Clear flaps guard the lever openings on the front of an indoor switchgear lineup, and each flap's hinge pin turns in two small bearings on the PC-ABS fascia: twelve per lineup, 7,200 a year. The fascia offers one 3.05 mm hole, 8 mm deep, per bearing; measured from that hole's middle and the fascia's face, the 5 mm pin runs vertically 7.5 mm to the right and 4 mm out, and projects 7.3 mm from the flap at each end, 4.3 mm above or below the hole's middle. The closed flap's edge begins 4.5 mm to the left of the hole and the flat of the fascia ends 19 mm to the right; flaps are swung by hand only, through up to 196°.

The pin has to be held 4 mm off the face by a part that has only one small hole to stand in. I mould a block 9 × 8 mm and 8.5 mm high round the pin, with a foot reaching back to a 3 mm peg, 7 mm long. It is PC-ABS like the fascia, so one cement bonds both, and 7,200 a year suits a mould.

The bore is 5.3 mm, which gives the pin 0.3 mm of play and leaves about 1.8 mm of wall beside and above it. It runs right through and is formed by a side core. The blocks are slid onto the pin from both ends before they go into the fascia. As the pegs are round, the two blocks can turn into line with the pin before the cement sets.

The foot is 2.5 mm thick and ends 4 mm left of the peg, 0.5 mm short of the closed flap.

The model, in CadQuery:

```python
"""Guard hinge. Bearing block for the guard's pin, about the peg by which it is cemented in."""

import math
import cadquery as cq

GUARD_PIN_U = 167
GUARD_PIN_OUT = 4
GUARD_PIN_D = 5
HINGE_H, HINGE_PEG_U, HINGE_PEG, HINGE_FOOT, HINGE_BORE = 8, 159.5, (3, 7), 2.5, GUARD_PIN_D + 0.3


def oblong(w, h, r):
    return cq.Sketch().rect(w, h).vertices().fillet(r).reset()


def drafted(x, w, h, r, depth, draft=1):
    """A rounded block that stands on the XY plane at x and narrows by its draft."""
    lean = depth * math.tan(math.radians(draft))
    far = oblong(w - 2 * lean, h - 2 * lean, r).moved(cq.Location(cq.Vector(0, 0, depth)))
    return cq.Workplane("XY", origin=(x, 0, 0)).placeSketch(oblong(w, h, r), far).loft(ruled=True)


pin = GUARD_PIN_U - HINGE_PEG_U
block = drafted(pin, 9, HINGE_H, 2, GUARD_PIN_OUT + 4.5).faces(">Z").edges().fillet(1.5)
foot = drafted(1, 10, HINGE_H - 0.4, 2, HINGE_FOOT)
bore = (
    cq.Workplane("XZ", origin=(pin, 0, GUARD_PIN_OUT))
    .circle(HINGE_BORE / 2)
    .extrude(HINGE_H, both=True)
)

peg_d, peg_length = HINGE_PEG
peg_tip = peg_d / 2 - peg_length * math.tan(math.radians(1))
peg = (
    cq.Workplane("XZ")
    .polyline([(0, 0), (peg_d / 2, 0), (peg_tip, -peg_length), (0, -peg_length)])
    .close()
    .revolve(360, (0, 0, 0), (0, 1, 0))
)

result = block.union(foot).cut(bore).union(peg)
```
